Under a vacuum pump's base is a well that holds wiring and bearings. A removable cover closes it. The base's underside is the datum.
- The well is 126 mm across. Round it the base holds an O-ring of 3 mm cord, in a groove from 132 to 139.6 mm across.
- The base has six M5 threads, 11 mm deep, on a 156 mm circle from 15°. The screws are M5x12 with heads 5 mm high.
- Wiring lies in the well directly above, so nothing may rise past the datum.
- The floor is 12 mm below, and no part may touch it.
- Water fittings limit the cover to 180 mm across.
- Inside is purge nitrogen under vacuum with traces of chlorine and fluorides; outside, 1 bar of room air.
- It comes off when the lower bearings are changed.
- 400 a year are needed.

Room over the floor decides this part. An 8 mm cover leaves 4 mm below it, less than the 5 mm height of a screw head. The heads are therefore sunk in counterbores 5.2 mm deep. That leaves 2.8 mm of metal under each head and 9.2 mm of screw in the base.

The cover is a plain disc, turned from 6061-T6 aluminium, drilled on the mill and nickel-plated. The groove is in the base, so the upper face is simply flat: it seals on the O-ring and keeps out of the wiring.

At 172 mm across it leaves 3 mm of rim outside the counterbores and stays within the 180 mm allowed.

Air pressure is a light load. Taken as supported at the groove's outer edge, the disc sees 1.24 x 0.1 x 69.8² / 8² = 9.4 MPa in the middle.

The model, in build123d:

```python
"""Bottom cover. Its lower face is at z = 0; its upper face, at z = 8, lies against the base's underside, the datum."""

from collections import namedtuple
from build123d import *

Holes = namedtuple("Holes", "circle n start")
COVER_D, COVER_T, COVER_LAND, COVER_HOLES = 172, 8, 2.8, Holes(156, 6, 15)
Thread = namedtuple("Thread", "pitch clear counterbore head key")
M = {2.5: Thread(0.45, 2.9, 5, 4.5, 2), 3: Thread(0.5, 3.4, 6, 5.5, 2.5), 4: Thread(0.7, 4.5, 8, 7, 3), 5: Thread(0.8, 5.5, 10, 8.5, 4),
     6: Thread(1, 6.6, 11, 10, 5), 8: Thread(1.25, 9, 15, 13, 6), 10: Thread(1.5, 11, 18, 16, 8), 12: Thread(1.75, 13.5, 20, 18, 10)}
FLIP = Rot(180, 0, 0)


def section(*corners, datum=0):
    """Half section of a round piece. A corner is (r, z), or (r, z, chamfer or fillet, size)."""
    with BuildSketch(Plane.XZ, mode=Mode.PRIVATE) as sketch:
        with BuildLine():
            Polyline([(r, z - datum) for r, z, *_ in corners], close=True)
        make_face()
        for r, z, blend, size in (corner for corner in corners if len(corner) > 2):
            blend(sketch.vertices().sort_by_distance((r, z - datum))[0], size)
    return sketch.sketch


def circle_of(holes, z=0, facing=Location()):
    return [Rot(0, 0, holes.start + 360 * i / holes.n) * Pos(holes.circle / 2, 0, z) * facing for i in range(holes.n)]


with BuildPart() as cover:
    revolve(section((0, 0), (COVER_D / 2, 0, chamfer, 1), (COVER_D / 2, COVER_T, chamfer, 0.5), (0, COVER_T)))
    with Locations(circle_of(COVER_HOLES, 0, FLIP)):
        CounterBoreHole(M[5].clear / 2, M[5].counterbore / 2, COVER_T - COVER_LAND)

result = cover.part
```
